Dust and drizzle must be kept off a circuit board that a small fan cools. Your part sits upright between a quadcopter's intake grille and that fan.

Datum: the fan's axis. The grille has six upright slots, 11 mm wide at 15 mm pitch, centred on the axis. They are open from 21 mm below it to 13 mm above. The flat back of the grille's bars is 89 mm wide and reaches from 23 mm below the axis to 16 mm above it, where the bars slope away forward. The fan's front face is 2 mm behind the bars, and its open rotor begins 0.5 mm behind that face. Four 6 mm bosses, on a 32 mm square about the axis, cross that gap to carry the fan.

The fan moves 11 m³/h at most and has little pressure to spare. Make 150 a year, plus spares, since workshops will replace it when it clogs.

With a weak fan the filter has to be thin and open, so I choose a water-repellent filter cloth 1 mm thick. It fills half of the 2 mm gap and leaves 1 mm in front of the fan.

The slots are open over about 6 × 11 × 34 = 2,240 mm². At 11 m³/h the air goes through at 1.4 m/s or more, fastest straight in front of the fan.

The sheet is 88 × 46 mm. The slots span 86 mm, so it laps the outer ones by 1 mm a side, and it covers their full open height. Four 6.4 mm holes drop over the 6 mm bosses and locate it without any frame. They don't hold it forward, and the fan would suck loose cloth into its rotor, so the sheet is glued to the backs of the bars, those between the slots included. To change it, a workshop takes the fan off and peels the old cloth away. Corners are rounded by 2 mm.

A laser cuts outline and holes in one pass, with no die to pay for. The piece is the same turned over or upside down, so a spare can't be fitted wrongly.

The model, in FreeCAD:

```python
"""Air filter. Water-repellent filter cloth behind the grille.

It is drawn lying flat: the fan's axis is the z axis here, and y points up once it is fitted.
FILTER_Z and FAN_AT are places in the whole aircraft; only their difference in height, 0, counts here.
"""

import FreeCAD as App
import Part
from FreeCAD import Vector

SIDES = (1, -1)
FILTER = (88, 46)
FILTER_T = 1
FILTER_Z = 234
FAN_PITCH = 32
FAN_AT = (0, -119, 234)


def grid(pitch, y=0):
    return [(i * pitch[0] / 2, y + j * pitch[1] / 2) for i in SIDES for j in SIDES]


def slab(centres, size, z, r=0):
    """Extrudes rectangles from z[0] to z[1]."""
    slabs = []
    for x, y in centres:
        corner = Vector(x - size[0] / 2, y - size[1] / 2, z[0])
        box = Part.makeBox(size[0], size[1], z[1] - z[0], corner)
        if r:
            upright = [e for e in box.Edges if e.BoundBox.ZLength > (z[1] - z[0]) / 2]
            box = box.makeFillet(r, upright)
        slabs.append(box)
    return Part.makeCompound(slabs) if len(slabs) > 1 else slabs[0]


def discs(centres, d, z):
    """Extrudes circles from z[0] to z[1]: bosses, or holes."""
    return [Part.makeCylinder(d / 2, z[1] - z[0], Vector(x, y, z[0])) for x, y in centres]


cloth = slab([(0, 0)], FILTER, (0, FILTER_T), r=2)
cloth = cloth.cut(discs(grid((FAN_PITCH, FAN_PITCH), FAN_AT[2] - FILTER_Z), 6.4, (0, FILTER_T)))

result = cloth
Part.show(result)
```
